One end of a robot's balancing cylinder swings on this pin, which stands out from a cast iron wall.

- Datum: the machined face of the wall. In it is a 40 mm bore, 66 mm deep, with an M16 thread at its bottom.
- Outside the face follow a 22 mm long spacer and then the cylinder's bearing: 40 mm bore, 38 mm wide, inner ring 50 mm and outer ring 68 mm in diameter.
- Spacer and inner ring must be clamped against the wall; the outer ring must stay free to turn.
- Pull of the cylinder, square to the pin: 26 kN at rest, 40 kN at most.
- Wet and dusty; the pin must come out again for service.
- 300 a year.

The pull acts in the middle of the bearing, 22 + 19 = 41 mm outside the wall. At 40 kN the pin bends with 1.64 kN m there. A 40 mm section with a 17.5 mm bore takes this at 270 MPa, even if the clamped spacer gives no help. Tempered 42CrMo4 has ample strength for that; normalized carbon steel, at about 300 MPa, would be close to its limit.

An M16 screw runs through the whole pin into the wall. The shank is 124 mm long, 2 mm short of the bore's bottom, so the screw's force goes through the head into inner ring and spacer.

Under the head a 50 mm shoulder, 2 mm high, presses on the inner ring only. Above it the head widens to 74 mm and covers the bearing without touching the outer ring.

The pin is turned from bar and its shank ground to 39.96 mm. Nickel plating, 0.01 mm thick, brings it to 39.98 mm and keeps it from rusting into its bore.

The model, in build123d:

```python
"""Rear pin. z = 0 is the shoulder's face on the inner ring, 60 mm outside the wall; the shank points to -z, into the wall."""

import math
from build123d import *

LEAD = 1  # lead-in of pilots and seats
PLAY = 0.04
CLEAR = {3: 3.4, 4: 4.5, 5: 5.5, 6: 6.6, 8: 9, 10: 11, 12: 13.5, 16: 17.5, 20: 22, 24: 26}
PIVOT_DEEP = 66
BEARING_BORE = 40
BEARING_W = 38
SPACER_L = 22


def outline(corners):
    """A face in XY through corners (x, y) or (x, y, radius)."""
    points, ends = [Vector(*c[:2]) for c in corners], []
    for k, (corner, here) in enumerate(zip(corners, points)):
        if len(corner) == 2:
            ends.append((here,))
            continue
        back, on = (points[k - 1] - here).normalized(), (points[(k + 1) % len(points)] - here).normalized()
        half = math.acos(back.dot(on)) / 2
        leg = corner[2] / math.tan(half)
        ends.append((here + back * leg, here + (back + on).normalized() * (corner[2] / math.sin(half) - corner[2]), here + on * leg))
    edges = []
    for k, end in enumerate(ends):
        edges.append(Edge.make_line(ends[k - 1][-1], end[0]))
        if len(end) == 3:
            edges.append(Edge.make_three_point_arc(*end))
    face = Face(Wire(edges))
    return face if face.normal_at().Z > 0 else -face


def half_section(corners):
    """The same from corners (radius, z), to be revolved about Z."""
    return Plane.XZ * outline(corners)


def spun(corners, at=Pos()):
    return at * Rot(0, 0, 37) * Solid.revolve(half_section(corners), 360, Axis.Z)


def rod(d, z0, z1, at=Pos()):
    return at * Pos(0, 0, z0) * Rot(0, 0, 37) * Solid.make_cylinder(d / 2, z1 - z0)


def panel(w, h, r):
    return outline([(i * w / 2, j * h / 2, r) for i, j in ((-1, -1), (1, -1), (1, 1), (-1, 1))])


def machine(features):
    """Takes the features off the part that is being built."""
    tools = []
    for kind, at, d, depth, more in features:
        r = d / 2
        if kind == "face":
            tool = rod(d, 0, depth, at)
        elif kind == "pad":
            tool = at * Pos(-r, -more / 2) * Solid.make_box(d, more, depth)
        elif kind == "bore":
            tool = spun([(0, -depth), (r, -depth), (r, -LEAD), (r + LEAD, 0), (0, 0)], at)
        elif kind == "slot":
            tool = at * Solid.extrude(panel(more + d, d, r - 0.01), (0, 0, -depth))
        elif kind == "notch":
            tool = at * Solid.make_loft([Pos(0, 0, -z) * panel(more + d - 2 * z, d - 2 * z, r - z - 0.01).outer_wire() for z in (0, depth - 0.1)], True)
        elif kind == "tap":
            core = r - more / 2
            tool = spun([(0, -depth - 2 * more), (core, -depth - 2 * more), (core, -depth), (r, -depth), (r, 0), (0, 0)], at)
        else:
            tool = rod(d, -depth, 0, at)
        tools.append(tool)
    if tools:
        add(tools, mode=Mode.SUBTRACT)


def turned(outside, inside=None, features=()):
    """A turned piece from its outer and inner line, both with z rising."""
    inside = inside or [(0, outside[0][1]), (0, outside[-1][1])]
    with BuildPart() as part:
        revolve(half_section(outside + inside[::-1]), Axis.Z)
        machine(features)
    return part.part


PIN_R = (BEARING_BORE - PLAY / 2) / 2
REAR_PIN_L = BEARING_W + SPACER_L + PIVOT_DEEP - 2
REAR_PIN_LINES = ([(PIN_R - LEAD, -REAR_PIN_L), (PIN_R, 3 - REAR_PIN_L), (PIN_R, 0), (25, 0), (25, 2), (37, 2), (37, 8), (35, 10)], [(CLEAR[16] / 2, -REAR_PIN_L), (CLEAR[16] / 2, 10)])

result = turned(*REAR_PIN_LINES)
```
